- Closes the lower end of a forklift's lift cylinder and lets the oil in.
- Barrel: steel tube, 65 mm outside and 55 mm inside. Its square-cut end stands 45 mm above the seat, and the joint must be permanent and tight.
- Seat: a 20 mm plate with a 30.6 mm hole that centres the cylinder. Another plate closes the hole below.
- Hose valve: G3/8 thread, pointing sideways, its axis 24 mm above the seat. It seals on a flat face about 25 mm across.
- Proof pressure 13 MPa. With the plunger at the end of its stroke the whole bore pulls on the joint: 31 kN.
- The plunger stays well above this part.
- 200 a year.

Everything but the port is round, so the base is turned from S355 bar, which also welds well to the tube.

From below: a 30 mm spigot, 12 mm long, drops into the seat's hole; a 64 mm body rests on the plate; and a 54.5 mm pilot enters the barrel by 8 mm and centres it for welding. The body's upper edge is bevelled 3 mm, so the seam can be dressed flush. At proof pressure the weld carries 31 kN / (π x 61 x 3 mm²) = 54 MPa, with the bevel whole all round.

One side is milled flat, from the seat to 40 mm above it. The flat is 25 mm wide, the face that the valve's seal needs. Over the full height it would also cut the bevel away, from 3 mm to 0.5 mm at the flat's middle, and a flush seam would have only a sixth of its section there. Stopped at 40 mm, it leaves the bevel, which starts at 42 mm, whole, and the valve's face, which reaches up to 24 + 12.5 = 36.5 mm, still fits. The port meets a 20 mm bore from above, which stops short of the seat and leaves a solid floor.

The model, in build123d:

```python
"""Side base."""

from typing import NamedTuple
from build123d import *

X = Vector(1, 0, 0)
Z = Vector(0, 0, 1)
CLEARANCE, FLOOR_T = 33, 12
FLOOR = CLEARANCE + FLOOR_T
STAGE_LIFT = 1000
MIDDLE_TOP = 1980
MIDDLE_TIE_T = 40
MIDDLE_TIE_Z = MIDDLE_TOP - MIDDLE_TIE_T
BASE_TIE_T = 20
PORT, PORT_THREAD = 16.66, 1.337  # G3/8


class Ram(NamedTuple):
    """A single-acting plunger cylinder; height runs from its seat to the top of its gland, reach to the top of the closed plunger."""
    rod: float
    tube: float
    wall: float
    neck: float
    thread: float
    height: float
    reach: float
    stroke: float

    @property
    def bore(self):
        return self.tube - 2 * self.wall

    @property
    def neck_z(self):
        return self.height - GLAND_FLANGE - NECK_H

    @property
    def plunger_z(self):
        return self.height - GLAND_FLANGE - GLAND_NOSE - self.stroke + GUIDE_BOSS


BASE_H = 45
BASE_PILOT = 8
BASE_SPIGOT = 30
BASE_SPIGOT_L = 12
BASE_PORT_Z = 24
BASE_BORE = 20
BASE_FLAT = 3
BASE_FLAT_TOP = 40  # over the valve's face, and under the weld's bevel
BASE_BEVEL = 3
NECK_H = 60
GLAND_FLANGE = 18
GLAND_NOSE = 40
GUIDE_BOSS = 3
SIDE_RAM_Z = FLOOR + BASE_TIE_T
SIDE_RAM = Ram(45, 65, 5, 74, 60, 1805, MIDDLE_TIE_Z - SIDE_RAM_Z, STAGE_LIFT)


def outline(corners, on=Plane.XY):
    """A closed outline through corners (u, v), or (u, v, radius) where it is rounded."""
    with BuildSketch() as sketch:
        with BuildLine():
            Polyline([corner[:2] for corner in corners], close=True)
        make_face()
        for u, v, radius in (corner for corner in corners if len(corner) == 3):
            fillet(sketch.vertices().sort_by_distance((u, v, 0))[0], radius)
    return on * sketch.sketch


def block(xs, ys, zs, mode=Mode.ADD):
    """A box between two values on each axis."""
    with Locations((min(xs), min(ys), min(zs))):
        Box(*(abs(b - a) for a, b in (xs, ys, zs)), align=Align.MIN, mode=mode)


def turned(profile, mode=Mode.ADD):
    """Revolves a profile of (diameter, z) or (diameter, z, radius) about Z."""
    revolve(outline([(d / 2, *rest) for d, *rest in profile], Plane.XZ), Axis.Z, mode=mode)


def about(half):
    return -half, half


PITCH = {3: 0.5, 4: 0.7, 5: 0.8, 6: 1, 8: 1.25, 10: 1.5, 12: 1.75, 16: 2, PORT: PORT_THREAD}
TAP_DRILL = {3: 2.5, 4: 3.3, 5: 4.2, 6: 5, 8: 6.8, 10: 8.5, 12: 10.2, 16: 14, PORT: 15.25}
DRILL_POINT = 0.3  # 118 degrees: length of the point over the diameter


class Drilling(NamedTuple):
    """A hole from a point on the surface: full diameter d to depth, a thread to tap_depth (fine: its pitch), a countersink of diameter sink."""
    at: Vector
    along: Vector
    d: float
    depth: float
    tap: float = 0
    tap_depth: float = 0
    sink: float = 0
    reamed: bool = False
    fine: float = 0


def drilled(at, along, d, depth, **more):
    return Drilling(Vector(at), along, d, depth, **more)


def tapped(at, along, thread, depth):
    """A blind thread; the drill goes three pitches further."""
    return Drilling(Vector(at), along, TAP_DRILL[thread], depth + 3 * PITCH[thread], thread, depth)


def hole_form(hole):
    mouth = [(0, -1), (hole.sink, -1), (hole.sink, 0), (hole.d, (hole.sink - hole.d) / 2)] if hole.sink else [(0, -1), (hole.tap or hole.d, -1)]
    thread = [(hole.tap, hole.tap_depth), (hole.d, hole.tap_depth)] if hole.tap else []
    profile = [*mouth, *thread, (hole.d, hole.depth), (0, hole.depth + DRILL_POINT * hole.d)]
    return Plane(hole.at, z_dir=hole.along) * Solid.revolve(Face(Wire.make_polygon([(d / 2, 0, z) for d, z in profile])), 360, Axis.Z)


def drill(holes):
    add([hole_form(hole) for hole in holes], mode=Mode.SUBTRACT)


def port(at, along):
    """A G3/8 port."""
    return tapped(at, along, PORT, 14)


def base_holes(ram):
    flat, top = ram.tube / 2 - BASE_FLAT, BASE_H + BASE_PILOT
    return [port((flat, 0, BASE_PORT_Z), -X)._replace(depth=flat - 5), drilled((0, 0, top), -Z, BASE_BORE, top - BASE_PORT_Z + 6)]


ram = SIDE_RAM

pilot, top = ram.bore - 0.5, BASE_H + BASE_PILOT
with BuildPart() as part:
    turned([(0, -BASE_SPIGOT_L), (BASE_SPIGOT - 2, -BASE_SPIGOT_L), (BASE_SPIGOT, 1 - BASE_SPIGOT_L), (BASE_SPIGOT, 0), (ram.tube - 1, 0),
            (ram.tube - 1, BASE_H - BASE_BEVEL), (ram.tube - 1 - 2 * BASE_BEVEL, BASE_H), (pilot, BASE_H), (pilot, top - 1), (pilot - 2, top),
            (0, top)])
    block((ram.tube / 2 - BASE_FLAT, ram.tube), about(ram.tube), (0, BASE_FLAT_TOP), Mode.SUBTRACT)
    drill(base_holes(ram))

result = part.part
```
